Please design a splash cover for the control board, since the hood above it will be opened in the rain.

Datum: the deck's top face, under the board's centre. The board is 150 × 90 mm, with its top at 9.6 mm. Leave 20 mm above that for parts. The deck has M4 threads at x ±89, y ±45.

A foam gasket, 6 mm thick, lies on the deck: 166 × 142 mm outside, 152 × 122 inside. It should be squeezed to 4 mm. On it, at y ±66, stand two foam walls, 146 mm wide and 6 mm thick, reaching up to z 27. The leads, up to 6 mm thick, pass through these at heights of 13 and 15 mm: at x -58, -36, -14, 17, 40.5 and 59 in the wall at y 66, and at x -51.4, -34, 16 and 42 in the one at y -66. The walls must be squeezed to 4 mm as well, so that their slits close round the leads.

No load beyond the foam and a careless hand. 100 a year.

Two foams must be squeezed at once, in different directions, by one piece that drops straight down. That means grooves, ears and thin walls, so I print it in PA12. At 100 a year a mould would not pay.

The shell is 162 × 142 mm, with 3 mm side walls, a 2 mm roof and 33 mm of room above the deck. Its rim stops 4 mm above the deck, because four 11 mm bosses land on the deck first. They set the gasket's squeeze, whatever the screw torque.

Each end wall is 10 mm thick and holds a 4 mm groove for the foam wall. The groove's mouth is 6 mm wide and narrows over 3 mm, to lead the foam in before it is squeezed. Its roof at 25 mm presses the foam's top by 2 mm. A slot 9 mm wide for each lead, which ends 21 mm above the deck, lets the leads through. Over each slot the groove has the same tapered mouth again, so that no square edge catches the foam's top.

A single window 138 mm wide would be plainer, but it would also cut away the rim, the mouth and most of the groove. Only the top 4 mm of each foam wall and 4 mm at each end would be squeezed to 4 mm, and round the leads the foam would keep its 6 mm. Under the window the gasket would not be squeezed to 4 mm either: only the foam wall would press on it there, and the two together give 2 mm in 27. With the slots, rim and groove stand between the leads, and the groove grips the foam up to 1.5 mm from the side of a 6 mm lead. Within each slot's 9 mm the foam is still held only from both sides, and the gasket only by the foam wall, since a cover that drops over the leads can't reach under them. The groove's lips hang 21 mm down from its roof, so they are 3 mm thick: at 2 mm the same push from the foam would bend them 3.4 times as far. The ears start at 6.5 mm, clear of the unsqueezed gasket.

The model, in CadQuery:

```python
"""Board cover. Its ears land on the deck; its rim squeezes the gasket, and the grooves in its ends squeeze the cable seals."""

import cadquery as cq

BOTH = (1, -1)
GASKET_T, GASKET_FITTED = 6, 4  # closed-cell EPDM foam
CONTROL_COVER_SCREWS, COVER_ROOM, COVER_EAR = [(s * 89, e * 45) for s in BOTH for e in BOTH], (78, 61, 33), 12  # room: half width, half length, height
SEAL_Y, SEAL_HALF, SEAL_TOP = 66, 73, 25
LEADS, LEAD_SLOT = {1: (-58, -36, -14, 17, 40.5, 59), -1: (-51.4, -34, 16, 42)}, 9  # x of the leads in the end walls at y 66 and -66, and the width of their slots
CLEAR = {2.5: 2.9, 3: 3.4, 4: 4.5, 5: 5.5, 6: 6.6, 8: 9, 10: 11}


def block(width, length, z0, z1, radius):
    """An upright block about the z axis, with rounded corners."""
    return cq.Workplane("XY", origin=(0, 0, z0)).rect(width, length).extrude(z1 - z0).edges("|Z").fillet(radius)


def seal_groove(start, end, y, foot):
    """The groove for a cable seal, from start to end along x, with its mouth widened at the foot."""
    half_width = GASKET_FITTED / 2
    return (
        cq.Workplane("YZ", origin=(start, y, 0))
        .polyline([
            (half_width + 1, foot), (half_width, foot + 3), (half_width, SEAL_TOP),
            (-half_width, SEAL_TOP), (-half_width, foot + 3), (-half_width - 1, foot),
        ])
        .close()
        .extrude(end - start)
    )


half, reach, high = COVER_ROOM
cover = block(2 * (half + 3), 2 * (2 * SEAL_Y - reach), GASKET_FITTED, high + 2, 5)

# the ears: bars across the cover, which the room then parts
for e in BOTH:
    bar = (
        cq.Workplane("XY", origin=(0, e * 45, GASKET_T + 0.5))
        .rect(2 * 89, 11)
        .extrude(COVER_EAR - GASKET_T - 0.5)
    )
    cover = cover.union(bar)
screws = cq.Workplane("XY").pushPoints(CONTROL_COVER_SCREWS)
cover = cover.union(screws.circle(11 / 2).extrude(COVER_EAR))
cover = cover.cut(screws.circle(CLEAR[4] / 2).extrude(COVER_EAR))

cover = cover.cut(block(2 * half, 2 * reach, 0, high, 3))

for e in BOTH:
    slots = (
        cq.Workplane("XY")
        .pushPoints([(x, e * SEAL_Y) for x in LEADS[e]])
        .rect(LEAD_SLOT, 16)
        .extrude(SEAL_TOP - 4)
    )
    cover = cover.cut(slots)
    # the groove, and its mouth again over each slot
    cover = cover.cut(seal_groove(-SEAL_HALF, SEAL_HALF, e * SEAL_Y, GASKET_FITTED))
    for x in LEADS[e]:
        cover = cover.cut(seal_groove(x - LEAD_SLOT / 2, x + LEAD_SLOT / 2, e * SEAL_Y, SEAL_TOP - 4))

result = cover
```
